Deep in a robot's forearm, a bearing's outer ring must be clamped from the far side of a strain wave gear. Screws that hold the gear supply the force: up to 25 kN.

Measured outward from the bearing's face:
- Bearing: 65 mm outside; the outer ring's face begins at 57 mm diameter. A graded shim, 0.5 mm nominal, lies on it.
- Forearm: bore 68 mm as far as 23.3 mm, then a flat seat in a bore 85 H7, with twelve M4 threads on a 75 mm circle.
- The gear's fixed ring, 85 mm across with matching holes, must sit at 25.8 mm.
- The gear's thin cup turns inside, 63.1 mm across, from 4.4 mm outward.
- The ring must be clamped before the part seats in the forearm.

Make 1,500 a year, for running in grease.

Between the turning cup at 63.1 mm and the bore at 68 mm there are less than 2.5 mm on each side. The part is therefore a thin sleeve with a flange: 67.8 mm outside, 64.8 inside, a wall of 1.5 mm. At rest the cup keeps 0.85 mm of air all round, which leaves room for its flexing.

At 25 kN the sleeve carries 25,000 / (π × 66.3 × 1.5) = 80 MPa in plain compression. But its wall stands outside the 65 mm bearing, so the load steps inward through the nose, by some 1.5 mm from the wall's middle to the ring's chamfered rim. That is 120 N/mm × 1.5 mm = 180 N mm on each millimetre round the sleeve. If the wall takes it all, it bends with 6 × 180 / 1.5² = 480 MPa, which makes 560 MPa in all. 42CrMo4 bears that only when quenched and tempered, with a yield point of 650 MPa or more, so the bar must be bought in that state. At its nose the bore closes to 58 mm, so that it presses on the outer ring alone.

The flange is 85 mm across and fits the H7 bore. It is 2.48 mm thick, with twelve 4.5 mm holes for the gear's screws. From nose to flange seat the part is 0.02 mm longer than the nominal depth, so the bearing is gripped first and the flange then seats.

That length matters most, so nose and flange seat are turned in one chucking, from hollow bar.

CAD program (build123d, mm):

```python
"""Bend retainer. z points outward, and the bearing's face lies on z = 51."""

import math
from typing import NamedTuple
from build123d import *

class Holes(NamedTuple):
    """Like holes, entered from one side of a piece at a level on that axis. Spots are in the other two coordinates."""
    name: str
    side: str
    level: float
    spots: list
    d: float
    depth: float
    kind: str = "drill"  # or tap, ream
    sink: tuple = ()  # counterbore: diameter, depth
    fine: float = 0  # pitch of a fine thread
    cone: float = 0  # diameter of a 90 degree countersink
    tip: float = 0  # the drill's point, where it is not the mill's


class Bore(NamedTuple):
    """Stepped bores: (diameter, depth), and the fit on a seat, which gets a lead-in. Depth 0 faces a boss."""
    name: str
    side: str
    level: float
    spots: list
    steps: list
    cored: float = 0
    stock: float = 4


class Flat(NamedTuple):
    """A milled face or pocket: what stands within the rim, up to stock above the level, is taken off."""
    name: str
    side: str
    level: float
    rim: list
    stock: float = 4


class Ring(NamedTuple):
    """A ring that is milled away from top to floor under a level: a groove in a bore, or the room round a spigot."""
    name: str
    side: str
    level: float
    spots: list
    inner: float
    outer: float
    top: float
    floor: float
    undercut: bool = True
    through: tuple = ()  # of spot faces behind a wall: the bore by which the cutter gets there


class Turned(NamedTuple):
    """A round piece along z: (diameter, up to z) outside and inside, and outer grooves (diameter, from, to)."""
    start: float
    outside: list
    inside: list = []
    grooves: list = []
    lands: tuple = ()  # outer steps that a seal's lip is pushed onto, over a taper at their start
    root: float = 0  # the blend that is left at the foot of each outer shoulder


def ring(circle, count, first=0, at=(0, 0)):
    return [polar(circle / 2, first + 360 * k / count, at) for k in range(count)]


def polar(radius, angle, at=(0, 0)):
    return at[0] + radius * math.cos(math.radians(angle)), at[1] + radius * math.sin(math.radians(angle))


def rounded(*corners):
    """A rim from corners (u, v, radius), anticlockwise. A rim is a row of circles joined by tangents; a negative radius is a hollow."""
    rim = []
    for k, (u, v, r) in enumerate(corners):
        here = Vector(u, v)
        back, on = [(Vector(*corners[i % len(corners)][:2]) - here).normalized() for i in (k - 1, k + 1)]
        turn = on.cross(back).Z
        centre = here + (back + on) * (r / abs(turn))
        rim.append((centre.X, centre.Y, math.copysign(r, turn)))
    return rim


def oblong(u0, u1, v0, v1, r):
    return rounded((u0, v0, r), (u1, v0, r), (u1, v1, r), (u0, v1, r))


PITCH = {3: 0.5, 4: 0.7, 5: 0.8, 6: 1, 8: 1.25, 10: 1.5, 12: 1.75, 16: 2}  # ISO 261
CLEAR = {3: 3.4, 4: 4.5, 5: 5.5, 6: 6.6, 8: 9, 10: 11, 12: 13.5, 16: 18}  # ISO 273
SEAL_TAPER = (2, 3.5)  # DIN 3760: rise, length
LEAD_IN = 0.5
SLIP = 0.03
DRILL_POINT = 140
SHIM = 0.5  # picked at assembly from 0.2 to 0.8, in steps of 0.02
BEND_BEARING = 41
RETAINER_SEAT = 74.3
SPLINE_SEAT = 76.8
SPLINE_D = 85
SPLINE_CIRCLE = 75
BEND_NIP, BEND_SHIMS = 0.02, BEND_BEARING + 10
BEND_RETAINER = Turned(BEND_SHIMS + SHIM, [(67.8, RETAINER_SEAT + BEND_NIP), (SPLINE_D - SLIP, SPLINE_SEAT)], [(58, 54.5), (64.8, SPLINE_SEAT)])
BEND_RETAINER_HOLES = Holes("screws", "+Z", SPLINE_SEAT, ring(SPLINE_CIRCLE, 12), CLEAR[4], 3.5)
SIDES = {"+Z": ((1, 0, 0), (0, 0, 1), 1), "-Z": ((1, 0, 0), (0, 0, -1), -1), "-Y": ((1, 0, 0), (0, -1, 0), 1),
         "+Y": ((1, 0, 0), (0, 1, 0), -1), "+X": ((0, 1, 0), (1, 0, 0), 1), "-X": ((0, 1, 0), (-1, 0, 0), -1)}  # across, outward, hand


def point(axis, level, u, v):
    return Vector({"X": (level, u, v), "Y": (u, level, v), "Z": (u, v, level)}[axis[-1]])


def spot(side, level=0, at=(0, 0)):
    """The place on a face, z outward."""
    return Plane(point(side, level, *at), *SIDES[side][:2]).location


def arcs(rim, grow=0):
    """For each circle of a rim: where the outline meets it, its middle, where it leaves, the centre, the radius."""
    circles = [(Vector(u, v), r + grow if r else 0) for u, v, r in rim]
    outward = []
    for (a, ra), (b, rb) in zip(circles, circles[1:] + circles[:1]):
        outward.append(math.atan2(b.Y - a.Y, b.X - a.X) - math.acos((ra - rb) / (b - a).length))
    found = []
    for k, (centre, r) in enumerate(circles):
        first, way = outward[k - 1], math.copysign(1, r)
        sweep = way * (way * (outward[k] - first) % math.tau)
        found.append((*(polar(r, math.degrees(first + sweep * part), tuple(centre)) for part in (0, 0.5, 1)), tuple(centre)[:2], r))
    return found


def outline(rim, axis="Z", level=0, grow=0):
    """The sketch of a rim, square to an axis."""
    bends = [[point(axis, level, *p) for p in bend[:3]] for bend in arcs(rim, grow)]
    edges = []
    for (start, middle, end), following in zip(bends, bends[1:] + bends[:1]):
        if (end - start).length > 1e-6:
            edges.append(Edge.make_three_point_arc(start, middle, end))
        edges.append(Edge.make_line(end, following[0]))
    return Face(Wire(edges))


def stepped(start, steps, way, lands=(), root=0):
    """(radius, z) along the outside (way 1) or the bore (way -1) of a round piece, with a lead-in on each edge that stands out."""
    line = []
    for k, (d, end) in enumerate(steps):
        begin = steps[k - 1][1] if k else start
        for z, other, inward in ((begin, k - 1, 1), (end, k + 1, -1)):
            rise = way * (d - steps[other][0]) / 2 if 0 <= other < len(steps) else 2 * LEAD_IN
            edge = min(LEAD_IN, 0.6 * rise, 0.4 * (end - begin)) if rise > 0.2 else 0
            across, along = SEAL_TAPER if k in lands and inward > 0 else (-root, 2 * root) if rise < 0 else (edge, edge)
            line += [(d / 2 - way * across, z), (d / 2, z + inward * along)][::inward] if along else [(d / 2, z)]
    return line


def lathe_section(piece):
    bore = stepped(piece.start, piece.inside, -1) or [(0, piece.start), (0, piece.outside[-1][1])]
    section = Face(Wire.make_polygon([(r, 0, z) for r, z in stepped(piece.start, piece.outside, 1, piece.lands, piece.root) + bore[::-1]]))
    for d, start, end in piece.grooves:
        section = section.cut(outline(oblong(d / 2, d, start, end, 0), "Y")).face()
    return section


def pilot(holes):
    """Diameter and full depth of the drilled hole."""
    pitch = holes.fine or PITCH.get(holes.d, 0)
    return {"drill": (holes.d, holes.depth), "tap": (round(holes.d - pitch + 0.01, 1), holes.depth + 2 * pitch),
            "ream": (holes.d - 0.2, holes.depth + 1)}[holes.kind]


def cutter(cut):
    """The half section of a hole or bore, its mouth on z = 0."""
    if isinstance(cut, Bore):
        line, top = [(0, cut.stock + 0.5)], cut.stock + 0.5
        for d, depth, *seat in cut.steps:
            mouth = min(top, 0)
            line += [(d / 2 + LEAD_IN, z)
                     for z in sorted({top, mouth}, reverse=True)] + [(d / 2, mouth - LEAD_IN)] if seat else [(d / 2, top)]
            line.append((d / 2, -depth))
            top = -depth
        line.append((0, top))
    elif isinstance(cut, Ring):
        line = [(cut.inner / 2, -cut.top), (cut.outer / 2, -cut.top), (cut.outer / 2, -cut.floor), (cut.inner / 2, -cut.floor)]
    else:
        d, depth = pilot(cut)
        line, top = [(0, 1)], 1
        if cut.cone:
            line, top = [(0, 1), (cut.cone / 2 + 1, 1)], (cut.d - cut.cone) / 2
        for wide, deep in [cut.sink] * bool(cut.sink) + [(cut.d, cut.depth)] * (d < cut.d) + [(d, depth)]:
            line += [(wide / 2, top), (wide / 2, -deep)]
            top = -deep
        line.append((0, top - d / 2 / math.tan(math.radians((cut.tip or DRILL_POINT) / 2))))
    return Face(Wire.make_polygon([(r, 0, z) for r, z in line]))


def machine(*cuts):
    """Takes faces, bores and holes off the part that is being built."""
    for cut in cuts:
        if isinstance(cut, Flat):
            extrude(outline(cut.rim, cut.side, cut.level), cut.stock + 0.5, dir=SIDES[cut.side][1], mode=Mode.SUBTRACT)
        elif isinstance(cut, Ring) and cut.through:
            for at in cut.spots:
                swept = [(*centre, cut.outer / 2) for centre in (cut.through, at)]
                extrude(outline(swept, cut.side, cut.level), -cut.floor, dir=SIDES[cut.side][1], mode=Mode.SUBTRACT)
        else:
            tool = Solid.revolve(cutter(cut), 360, Axis.Z)
            add([tool.moved(spot(cut.side, cut.level, at)) for at in cut.spots], mode=Mode.SUBTRACT)


with BuildPart() as retainer:
    revolve(lathe_section(BEND_RETAINER), Axis.Z)
    machine(BEND_RETAINER_HOLES)

result = retainer.part
```
